An exercise machine rolls on wheels set into slots in its floor tubes, and this part closes the cut tube on either side of a wheel and holds the wheel's M10 bolt. The tube is a flat oval, 100 x 50 mm; measured from its centre, the slot runs from 16 mm behind out through the front edge, is 40 mm wide, and has the bolt on the centre line 27 mm ahead, where a 32 mm long sleeve must fit between two of these parts. A wheel carries up to about 1,200 N, shared by the pair, on indoor floors, and we need 160,000 a year.

The slot, the sleeve and the powder coat settle the thickness. Two parts of (40 - 32) / 2 = 4 mm leave exactly the sleeve's 32 mm, and the coat on their inner faces takes 0.12 to 0.2 mm of that, so the sleeve does not go in. I therefore make the part 3.5 mm thick, which leaves 40 - 2 x 3.5 = 33 mm. That is ample for the load, since 600 N on a 10 mm bolt in 3.5 mm of steel is 17 MPa of bearing pressure.

I blank the part from S235 sheet, which suits 160,000 a year and welds readily. Its outline follows the outside of the tube from the slot's root to the nose, so one seam along the edge closes the cut tube and restores some of the stiffness that the slot took away. The nose radii are 24.5 mm, which leaves a 1 mm flat at the tip.

The hole is 10.2 mm, close on the bolt, so that the wheel stays square. It is punched with the outline, and nearly 18 mm of metal remains in front of it. The part is the same for both sides of the slot. It is powder coated after welding, with the bolt holes plugged, since a coat of 0.06 to 0.1 mm would shrink them to between 10.0 and 10.1 mm.

Each pair is welded against a 32.4 mm spacer, which leaves the sleeve at least 0.2 mm after coating. Between each part and the cut edge of the tube that leaves (33 - 32.4) / 2 = 0.3 mm, which the seam fills.

The model, in FreeCAD:

```python
"""Wheel cheek."""

import FreeCAD as App
import Part
from FreeCAD import Vector

PLATE = 3.5  # two of these in the 40 mm slot leave room for the 32 mm sleeve and the powder coat
BIG_OVAL = dict(type="box", w=100, h=50, wall=2.5, r=25)
OVAL_X = BIG_OVAL["w"] / 2
OVAL_R = BIG_OVAL["r"]
WHEEL_X = 27
SLOT_ROOT = -16


def upright_edges(shape, x):
    """Edges along Z at the given x."""
    return [
        e
        for e in shape.Edges
        if abs(e.CenterOfMass.x - x) < 1e-4
        and abs(e.Vertexes[0].Z - e.Vertexes[-1].Z) > PLATE / 2
    ]


cheek = Part.makeBox(OVAL_X - SLOT_ROOT, 2 * OVAL_R, PLATE, Vector(SLOT_ROOT, -OVAL_R, 0))
cheek = cheek.makeFillet(2, upright_edges(cheek, SLOT_ROOT))
cheek = cheek.makeFillet(OVAL_R - 0.5, upright_edges(cheek, OVAL_X))

hole = Part.makeCylinder(10.2 / 2, PLATE + 2, Vector(WHEEL_X, 0, -1))
result = cheek.cut(hole)

Part.show(result)
```
